- Turns a wheel's bevel gear from a small gearmotor, at right angles and 1:1.
- Datum: the apex, where both axes cross; distances run toward the motor.
- Mating gear: resin, 15 teeth, module 0.8, pressure angle 22.5°, teeth 1.43 mm thick at the pitch line. Backlash wanted: about 0.2 mm.
- Motor shaft: 2 mm, with a flat 0.7 mm from its axis; tip at 6 mm, collar at 10.7 mm.
- A greased 2.5 mm plain bearing in nylon is open from 0 to 4 mm. A fixed 3 mm axle crosses at the apex.
- It turns in a 13 mm round space that ends at 7.4 mm; from there to the motor it turns in a slot 8.3 mm wide.
- Torque: 60 mN m at most, about 35 rpm.
- It must come off the shaft again.
- 20 a year.

At 60 mN m the teeth carry 60 / 6 = 10 N at the pitch circle. Brass C360 takes that on thinner teeth than resin does, so they are 0.9 mm thick. Of the 2.51 mm pitch, 0.18 mm stays as backlash.

Twenty a year don't justify special cutters. The blank is turned, and a 1 mm ball mill cuts each gap along the cone; round roots and flanks eased toward the small end let it pass.

In front, a 2.45 mm journal runs in the plain bearing, so the load isn't all overhung on the motor's shaft. It ends at 1.8 mm, 0.3 mm short of the crossing axle. Behind, a 7 mm hub stops on the shaft's collar, which sets the mesh; facing the hub adjusts it. An M2 set screw at 9 mm bears on the flat and lets the pinion come off.

The part in FreeCAD (millimetres):

```python
"""Pinion."""

import math
import FreeCAD as App
import Part
from FreeCAD import Vector

LEAD_IN = 0.3
SEAT_LEAD_IN = 0.15
M2 = 2
TEETH, MODULE, PRESSURE, TOOTH = 15, 0.8, 22.5, 0.9  # brass
ADDENDUM, FLANK, DEDENDUM, OUTSIDE, CUTTER = 0.7, 0.55, 1.05, 12.2, 1
MITRE_FACE, MITRE_BACK = 4.2, 0.3  # apex to the small face; back cone beyond the roots
GAP_SIZES = (0.6, 0.85, 1.04)  # sections of a gap from toe to heel, as parts of the cone's length
PINION_END, PINION_HUB_D, PINION_BORE_END, PINION_DRILL, PINION_DRILL_END = 10.7, 7, 5.7, 1.9, 5.2
PINION_SCREW_Z = 9
JOURNAL_D = 2.5
JOURNAL_PLAY = 0.05
JOURNAL_END = 1.8
SHAFT_D = 2


def turned(*corners):
    """A solid of revolution about z from (radius, z) corners."""
    points = [Vector(r, 0, z) for r, z in corners]
    face = Part.Face(Part.makePolygon(points + points[:1]))
    return face.revolve(Vector(0, 0, 0), Vector(0, 0, 1), 360)


def seat(d, z0, z1):
    """A reamed hole with a lead-in at z0."""
    r, lip = d / 2, math.copysign(SEAT_LEAD_IN, z1 - z0)
    return turned((0, z0), (r + SEAT_LEAD_IN, z0), (r, z0 + lip), (r, z1), (0, z1))


def mitre_blank():
    """Corners (radius, distance from the apex) of a mitre gear's blank, from its small face to its back."""
    r, s, outside = MODULE * TEETH / 2, math.sqrt(0.5), OUTSIDE / 2
    slope, back = (r - ADDENDUM * s) / (r + ADDENDUM * s), (DEDENDUM + MITRE_BACK) * s
    return [(MITRE_FACE / slope, MITRE_FACE), (outside, outside * slope), (outside, 2 * r - outside), (r - back, r + back)]


def gap_section(size):
    """A gap's outline, with a round root. Toward the toe the flanks are eased to pass the cutter."""
    r, s, pressure = MODULE * TEETH / 2, math.sqrt(0.5), math.radians(PRESSURE)
    cone = r / s  # radius of the spur gear that the back cone unrolls to

    def flank(height):
        at = math.acos(cone * math.cos(pressure) / (cone + height))
        turn = (math.pi * MODULE - TOOTH) / (2 * cone) + (math.tan(at) - at) - (math.tan(pressure) - pressure)
        return (cone + height) * math.sin(turn) * size, ((cone + height) * math.cos(turn) - cone) * size

    def place(x, y):
        return Vector(r * size + y * s, x, r * size - y * s)

    low, middle, high = [flank(height) for height in (-FLANK, 0, 1.15 * ADDENDUM)]
    ease = max(CUTTER / 2 - low[0], 0)
    flank_points = [(low[0] + ease, low[1]), (middle[0] + ease / 3, middle[1]), high]
    right = [place(x, y) for x, y in flank_points]
    left = [place(-x, y) for x, y in flank_points]
    root = place(0, -DEDENDUM * size)
    return Part.Wire([
        Part.Arc(right[0], right[1], right[2]).toShape(),
        Part.LineSegment(right[2], left[2]).toShape(),
        Part.Arc(left[2], left[1], left[0]).toShape(),
        Part.Arc(left[0], root, right[0]).toShape(),
    ])


def mitre(first_gap):
    """A straight mitre gear with its apex at the origin and its back toward +z; the first gap lies so many degrees from +x."""
    gap = Part.makeLoft([gap_section(size) for size in GAP_SIZES], True, True)
    blank = mitre_blank()
    body = turned((0, MITRE_FACE), *blank, (0, blank[-1][1]))
    gaps = [gap.rotated(Vector(0, 0, 0), Vector(0, 0, 1), first_gap + i * 360 / TEETH) for i in range(TEETH)]
    return body.cut(gaps)


def make_pinion():
    """Its origin is the apex. The hub stops on the collar of the motor's shaft, and a set screw bears on the shaft's flat."""
    journal = (JOURNAL_D - JOURNAL_PLAY) / 2
    pinion = mitre(0)
    pinion = pinion.fuse(turned((0, JOURNAL_END), (journal - LEAD_IN, JOURNAL_END), (journal, JOURNAL_END + LEAD_IN), (journal, MITRE_FACE), (0, MITRE_FACE)))
    hub, back = PINION_HUB_D / 2, mitre_blank()[-1][1]
    pinion = pinion.fuse(turned((0, back), (hub, back), (hub, PINION_END - SEAT_LEAD_IN), (hub - SEAT_LEAD_IN, PINION_END), (0, PINION_END)))
    pinion = pinion.removeSplitter()
    pinion = pinion.cut(seat(SHAFT_D, PINION_END, PINION_BORE_END))
    r = PINION_DRILL / 2
    pinion = pinion.cut(turned((0, PINION_BORE_END), (r, PINION_BORE_END), (r, PINION_DRILL_END), (0, PINION_DRILL_END - r / math.tan(math.radians(59)))))
    return pinion.cut(Part.makeCylinder(M2 / 2, PINION_HUB_D, Vector(0, 0, PINION_SCREW_Z), Vector(1, 0, 0)))


result = make_pinion()
Part.show(result)
```
